Two range sensors stand upright and back to back on the front of a maze robot, looking left and right. One part must hold them there and also be the first thing to hit a wall, at 200 N straight on. Make one.

Datum: the face of the circuit board behind them, at mid-height of the sensors, on the robot's midplane.
- Each sensor's case is 29.5 mm tall, 13 mm out from the board and 7.2 mm deep from its back. A hood 8.4 mm wide, centred on the 13 mm, rises from it to the lenses, 13.5 mm from the back.
- On the side away from the board a tab sticks out at mid-height, 10.1 mm tall and 1.2 mm thick, starting 2.1 mm from the sensor's back. It carries a plug that reaches 20.5 mm from the board, and the plug's leads bend away within 23.5 mm.
- The lenses need at least 40 mm to walls 84 mm either side of the midplane.
- The board has M2 nuts 9 mm above and below the datum.
- Another sensor begins 15.5 mm above.

A 3 mm web between the sensors' backs puts each lens 15 mm from the midplane and 69 mm from its wall, well over the 40 needed.

The web ends in a 1.5 mm flange across the sensors' outer edges. It starts 0.3 mm short of the board, so tightening the two M2 screws squeezes the sensors and not the web. Lips 2 mm long hook over the step beside each hood and keep the cases against the web. Notches of 10.4 mm take the 10.1 mm tabs and set the height.

A round screw hole would leave 0.3 mm of web on either side, so the screws pass through open slots 2.4 mm wide. Their heads are sunk in the flange.

Between the plugs a guard runs out to 23.8 mm, 3.3 mm past them and 0.3 mm past their leads. On its tip's flat, about 3.5 x 3 mm, 200 N is 19 MPa, which PA12 bears. The sensors' cases pass the blow to the board.

Lips, notches and slots face different ways, and one piece pays for no mould. I print it in nylon powder, with the layers along the web.

The model, in FreeCAD:

```python
"""Sensor fin. The sensor board's face is z = 0, and y is up. The web ends short of the board, so that the flange squeezes the sensors."""

import FreeCAD as App
import Part
from FreeCAD import Vector

SIDE_L = 85
BOARD_T = 1.6
M2_CLEAR = 2.4
M2_SINK = 4.5
LEAD_IN = 0.3
WALL_Y = SIDE_L / 2
FACE_Y = WALL_Y + BOARD_T
SENSOR_W = 13
SENSOR_BACK = 7.2
SENSOR_TOP = 13.5
TAB_W = 10.1
TAB_Z = 2.1
FIN_T, FIN_H, FIN_SHORT, FIN_PLAY = 3, 26, 0.3, 0.15
FIN_FLANGE_T, FIN_LIP_T, FIN_LIP_L = 1.5, 1.2, 2
FIN_SCREW_Z = 9
GUARD_Y, GUARD_ROOT, GUARD_TIP = 72, 11, 5  # its point meets a wall before the plugs and their leads do
STAND_OFF = 2.5
MAST_Y = FACE_Y + STAND_OFF


def row(count, pitch, y=0):
    return [((k - (count - 1) / 2) * pitch, y) for k in range(count)]


FIN_HOLES = [(0, -FIN_SCREW_Z), (0, FIN_SCREW_Z)]


def symmetric(half):
    """An outline from its +x half."""
    return half + [(-x, y) for x, y in reversed(half)]


def prism(points, direction):
    return Part.Face(Part.makePolygon(points + points[:1])).extrude(direction)


lip_x, face = FIN_T / 2 + SENSOR_BACK + FIN_PLAY, SENSOR_W + FIN_FLANGE_T
tip = GUARD_Y - MAST_Y - BOARD_T

outline = symmetric([(FIN_T / 2, FIN_SHORT), (FIN_T / 2, SENSOR_W), (lip_x, SENSOR_W), (lip_x, SENSOR_W - FIN_LIP_L + LEAD_IN), (lip_x + LEAD_IN, SENSOR_W - FIN_LIP_L),
                     (lip_x + FIN_LIP_T, SENSOR_W - FIN_LIP_L), (lip_x + FIN_LIP_T, face)])
fin = prism([Vector(x, -FIN_H / 2, z) for x, z in outline], Vector(0, FIN_H, 0))

notch_w = TAB_W + 2 * FIN_PLAY
for x, y in row(2, FIN_T + 2 * (TAB_Z - FIN_PLAY) + SENSOR_TOP):  # the sensors' tabs lie in two notches, which set their height
    fin = fin.cut(Part.makeBox(SENSOR_TOP, notch_w, face, Vector(x - SENSOR_TOP / 2, y - notch_w / 2, 0)))

outline = symmetric([(GUARD_ROOT / 2, face), (GUARD_TIP / 2, tip)])
guard = prism([Vector(-FIN_T / 2, y, z) for y, z in outline], Vector(FIN_T, 0, 0))
corners = [e for e in guard.Edges if abs(e.CenterOfMass.z - tip) < 0.001 and abs(e.CenterOfMass.y) > GUARD_TIP / 4]
guard = guard.makeFillet(1, corners)
fin = fin.fuse(guard).removeSplitter()

sink_h = (M2_SINK - M2_CLEAR) / 2  # a 90 degree countersink
for x, y in FIN_HOLES:
    fin = fin.cut(Part.makeBox(FIN_T, M2_CLEAR, SENSOR_W, Vector(x - FIN_T / 2, y - M2_CLEAR / 2, 0)))
    fin = fin.cut(Part.makeCylinder(M2_CLEAR / 2, FIN_FLANGE_T, Vector(x, y, SENSOR_W)))
    fin = fin.cut(Part.makeCone(M2_CLEAR / 2, M2_SINK / 2, sink_h, Vector(x, y, face - sink_h)))

result = fin.removeSplitter()
Part.show(result)
```
